Seal wanted for the access opening in a robot's shoulder. A plastic cap closes the opening, and it is taken off for service.

The housing's seat is flat, about 145 × 158 mm outside, following the cut at 45° through two Ø160 barrels that meet at a right angle in a Ø160 ball, 34 mm out from the crossing of their axes. The opening in it is an ellipse of 112 × 122 mm on the same centre, which is the datum. Twelve M3 screws, with a nylon patch on their threads, stand on an ellipse of 126 × 136 mm, at 15° and every 30° on in the ellipse's parameter. Round each screw the cap has a foot of Ø6, which rests on the housing and holds the cap's rim 0.8 mm above the seat. The rim is only about 3 mm wide and runs outside the screws, 1.5 to 2.2 mm in from the seat's edge; round each foot a boss of Ø9.5 ends level with it.

The cap is thin and its screws take only 0.15 N m, so the seal must not need much force. Dust, splashes and warm electronics inside; it should survive repeated opening. 150 a year.

Silicone stays elastic in the warmth of the electronics and after many openings. A 1 mm sheet in the 0.8 mm gap is squeezed by 20 %, which seals without bending a thin cap if the silicone is soft, about 30 Shore A. Rim and bosses then press on about 1,800 mm² with roughly 1 MPa, or 150 N a screw; That takes 0.09 N m, and 0.15 N m gives about 250 N on free threads. The screws' nylon patch can drag by more than the 0.06 N m between, so the torque that runs them in is measured and added to the 0.15 N m; it puts no load on the cap. Sheet of 60 Shore A would need about three times the force and could keep the feet off the seat. The cap's feet set this squeeze, so tightening the screws further doesn't change it.

The outline follows the housing's edge, about 144 × 157 mm, and the inside follows the 112 × 122 opening. That leaves a band about 15 to 17 mm wide.

The twelve holes are Ø6.4, so each foot passes with 0.2 mm of play all round and locates the gasket. About 4 mm of silicone stays between hole and opening. It keeps the gasket in one piece but isn't pressed: the seal runs under the cap's rim, outside the screws, and in a ring about 1.5 mm wide under the boss round each foot.

Laser cutting from sheet suits 150 a year and handles the odd outline without a die.

The model, in CadQuery:

```python
"""Dome gasket large."""

from math import asin, cos, degrees, hypot, radians, sin, sqrt
import cadquery as cq

LAND_PLAY = 0.4
BIG_R = 80
DOME_FOOT = 6  # each boss stands on the housing through a hole in the gasket
GASKET_T = 1
GASKET_GAP = 0.8

CUT = 34  # crossing of the axes to the dome's seat
MOUTH = (56, 61)  # half axes of the opening
CIRCLE = (63, 68)  # half axes of the screws' ellipse
SCREWS = 12
FIRST = 15

spots = [
    (CIRCLE[0] * cos(a), CIRCLE[1] * sin(a))
    for a in (radians(FIRST + 360 * k / SCREWS) for k in range(SCREWS))
]

# The housing's ball and its two round legs, cut at 45 degrees above the dome's rim:
# a circle between the ends of two ellipses
rim = CUT + GASKET_GAP
ball_r = sqrt(BIG_R**2 - rim**2)
leg = (BIG_R, BIG_R * sqrt(2))  # half axes of a leg's ellipse
joint = degrees(asin(2 * rim / leg[1]))  # where the ellipse meets the circle
joint_x = BIG_R * cos(radians(joint))

result = (
    cq.Workplane("XY")
    .moveTo(joint_x, rim)
    .ellipseArc(*leg, joint, 90)
    .ellipseArc(*leg, 90, 180 - joint)
    .threePointArc((-ball_r, 0), (-joint_x, -rim))
    .ellipseArc(*leg, 180 + joint, 270)
    .ellipseArc(*leg, 270, 360 - joint)
    .threePointArc((ball_r, 0), (joint_x, rim))
    .close()
    .moveTo(0, 0)
    .ellipse(*MOUTH)
    .pushPoints(spots)
    .circle((DOME_FOOT + LAND_PLAY) / 2)
    .extrude(GASKET_T)
)
```
